The electronic switch of a 200 A home battery sheds an estimated 20 W through a soft thermal pad, 134 × 34 mm, and a cooler on top must pass this to the air without a fan. Centred on the pad, it is held by two M3 screws with 5.6 mm heads, 166 mm apart on 5 mm spacers, and these are earthed. Live copper bars lie 28.5 mm to either side of its long centreline and need at least 2 mm of clearance. It works in the warm top of a closed cabinet in a dry room, and 2,000 batteries are built a year with one each.

Fins along the whole length suit an extrusion: one profile in 6063, sawn to 178 mm, with two drilled holes. The black anodised surface also radiates heat.

The base is 44 mm wide, which covers the 34 mm pad and stays 6.5 mm from the live bars. It is 4 mm thick to spread the heat from the pad to all fins. The length puts the screws outside the pad, with 6 mm beyond each hole's centre.

Six fins rise 22 mm above the base. Their gaps of 6.9 mm are about a third of that height, so that air can sink in and rise again without a fan. An even number leaves a gap in the middle, and the 5.6 mm screw heads go down into it without any fin being cut away.

The flanks give 12 × 22 × 178 = 47,000 mm². At 6 W/m²K, 20 W would warm them by about 70 K, still to be tested.

CAD program (build123d, mm):

```python
"""Heat sink."""

from build123d import *

CLEAR = {3: 3.4, 4: 4.5, 6: 6.6, 8: 9}  # clearance hole by thread
SINK_L = 178
SINK_W = 44
SINK_H = 26
SINK_BASE = 4
FIN = 1.6
FIN_R = 0.6
FINS = 6
SINK_HOLES = 166

with BuildPart() as sink:
    with BuildSketch(Plane.YZ) as profile:
        Rectangle(SINK_W, SINK_BASE, align=(Align.CENTER, Align.MIN))
        with GridLocations((SINK_W - FIN) / (FINS - 1), 0, FINS, 1):
            Rectangle(FIN, SINK_H, align=(Align.CENTER, Align.MIN))
        fillet(profile.vertices(), FIN_R)
    extrude(amount=SINK_L / 2, both=True)
    with GridLocations(SINK_HOLES, 0, 2, 1):
        Hole(CLEAR[3] / 2)

result = sink.part
```
